Design the body that carries the diamond along the rail of a hand-pushed wheel dresser. Datum: the rail's top face (height 0), the bar's centre plane and the bar's mid-length.

The rail is 71 mm long. One flank is upright at -7.5 mm. The other leans at 60 degrees, undercut, from +10.5 mm at the top. The bar's shoulder is 7.5 mm down. A 4 mm stop pin stands 1.7 mm above the rail on the centre plane, 2 mm from mid-length; travel must be at least 45 mm.

A separate plate closes the upright side, with its inner face at -7.5 mm. It brings two M4 screws, 32 mm apart at height 10.3, reaching in 7.7 mm, and needs two 3 x 8 mm dowels, 38 mm apart at height 4.5.

The user's diamonds have plain 10 mm shanks and stand upright near either end. They see 50 N at worst. Stay under 24 mm above the rail. Abrasive dust is constant. Quantity: 2,000 a year.

A hard, accurate way is the main demand, so I mill the slide from O1, harden it, grind it and lap it to its own rail. With the plate off, the way is open on one side and a wheel reaches the roof and the leaning flank. A round relief in their corner clears the wheel's edge, and still leaves the hooked leg 3.4 mm thick.

The body is 71 mm long and rises 15 mm above the rail. Two 10 mm bores, 52 mm apart and 11 mm deep, take the diamond. An M5 thread enters each from the far side through 7 mm of wall, so the set screws stay clear of the plate.

The stop pin runs in a closed groove in the roof. At 54 mm long it gives 54 - 4 = 50 mm of travel, and at 2.5 mm deep it clears the pin by 0.8 mm. The price is a floor of only 1.5 mm between groove and bores.

The part in build123d (millimetres):

```python
"""Slide. Rides on the rail's top, which is at z = 7 here, and hooks under its leaning flank."""

from math import radians, tan
from build123d import *

M4, M5 = 4, 5
TAP_DRILL = {M4: 3.3, M5: 4.2}
POINT = tan(radians(20))  # 140 degree drills
EDGE = 0.8  # chamfer on the outer edges
DOWEL_D = 3
DOWEL_HOLE = 4.5
STROKE = 50
CHANNEL = 28
ROOT_R = 0.5
BAR_L = 71
FLANK, LAND = 60, 0.6  # lands blunt the acute edges and clear the mating corners
LEAN = 1 / tan(radians(FLANK))
WAY_NEAR = -7.5
WAY_FAR = 10.5
WAY_H = 7
RELIEF = 2  # a round groove in the acute corner clears the grinding wheel's edge
SLIDE_L, SLIDE_W, SLIDE_H = BAR_L, CHANNEL, 22
TOOL_D, TOOL_PITCH, TOOL_Y = 10, 52, 2  # 10 H7 bores for a plain 10 mm diamond shank
TOOL_DEPTH, RUN_OUT_D, RUN_OUT_W = 11, 10.4, 1
SCREW_Z = 17.3
PLATE_PITCH = 32
PLATE_TAP = 9
PLATE_DRILL = 11
DOWEL_PITCH, DOWEL_Z = 38, 11.5
SET_Z = 16
GROOVE_L, GROOVE_W, GROOVE_DEPTH = STROKE + M4, 6, 2.5  # clears the tip of the stop pin
ON_FLOOR = (Align.CENTER, Align.CENTER, Align.MIN)


def pair(pitch):
    return -pitch / 2, pitch / 2


def chamfered_block(length, width, height):
    with BuildPart() as block:
        Box(length, width, height, align=ON_FLOOR)
        chamfer(block.edges().filter_by(Plane.XY), EDGE)
        with BuildSketch() as plan:
            Rectangle(length, width)
            chamfer(plan.vertices(), EDGE)
        extrude(amount=height, mode=Mode.INTERSECT)
    return block.part


def blind_thread(d, tapped, drilled):
    """The room of a blind tapped hole, from z = 0 down."""
    r = TAP_DRILL[d] / 2
    with BuildPart() as hole:
        with BuildSketch(Plane.XZ):
            Polygon((0, 0), (0, -drilled - r * POINT), (r, -drilled), (r, -tapped), (d / 2, -tapped), (d / 2, 0), align=None)
        revolve()
    return hole.part


def slide_block():
    """Slide and side plate together, square at the underside, whose middle is the origin of both."""
    block = chamfered_block(SLIDE_L, SLIDE_W, SLIDE_H + EDGE)
    with BuildPart() as both:
        with Locations((0, 0, -EDGE)):
            add(block)
        split(bisect_by=Plane.XY)
    return both.part


block, thread = slide_block(), blind_thread(M4, PLATE_TAP, PLATE_DRILL)
joint, lip = Plane.XZ.offset(-WAY_NEAR), WAY_FAR - (WAY_H - LAND) * LEAN
with BuildPart() as slide:
    add(block)
    split(bisect_by=joint, keep=Keep.BOTTOM)
    with BuildSketch(Plane.YZ):  # way
        Polygon((WAY_NEAR, 0), (lip, 0), (lip, LAND), (WAY_FAR, WAY_H), (WAY_NEAR, WAY_H), align=None)
        with Locations(Location((WAY_FAR, WAY_H), FLANK / 2)):  # relief
            SlotOverall(2 * RELIEF, RELIEF, align=(Align.MAX, Align.CENTER))
    extrude(amount=SLIDE_L, both=True, mode=Mode.SUBTRACT)
    with BuildSketch(Plane.XY.offset(WAY_H)):  # stop groove
        SlotOverall(GROOVE_L, GROOVE_W)
    extrude(amount=GROOVE_DEPTH, mode=Mode.SUBTRACT)
    fillet(slide.edges(Select.LAST).group_by(Axis.Z)[-1], ROOT_R)
    with Locations([(x, TOOL_Y, SLIDE_H) for x in pair(TOOL_PITCH)]):
        Hole(TOOL_D / 2, TOOL_DEPTH)
        with Locations((0, 0, -TOOL_DEPTH)):
            Cylinder(RUN_OUT_D / 2, RUN_OUT_W, align=ON_FLOOR, mode=Mode.SUBTRACT)
    with BuildSketch(Plane.XZ.offset(-TOOL_Y)), Locations([(x, SET_Z) for x in pair(TOOL_PITCH)]):
        Circle(M5 / 2)
    extrude(amount=-SLIDE_W, mode=Mode.SUBTRACT)
    with Locations(joint), Locations([(x, SCREW_Z) for x in pair(PLATE_PITCH)]):
        add(thread, mode=Mode.SUBTRACT)
    with Locations(joint), Locations([(x, DOWEL_Z) for x in pair(DOWEL_PITCH)]):
        Hole(DOWEL_D / 2, DOWEL_HOLE)

result = slide.part
```
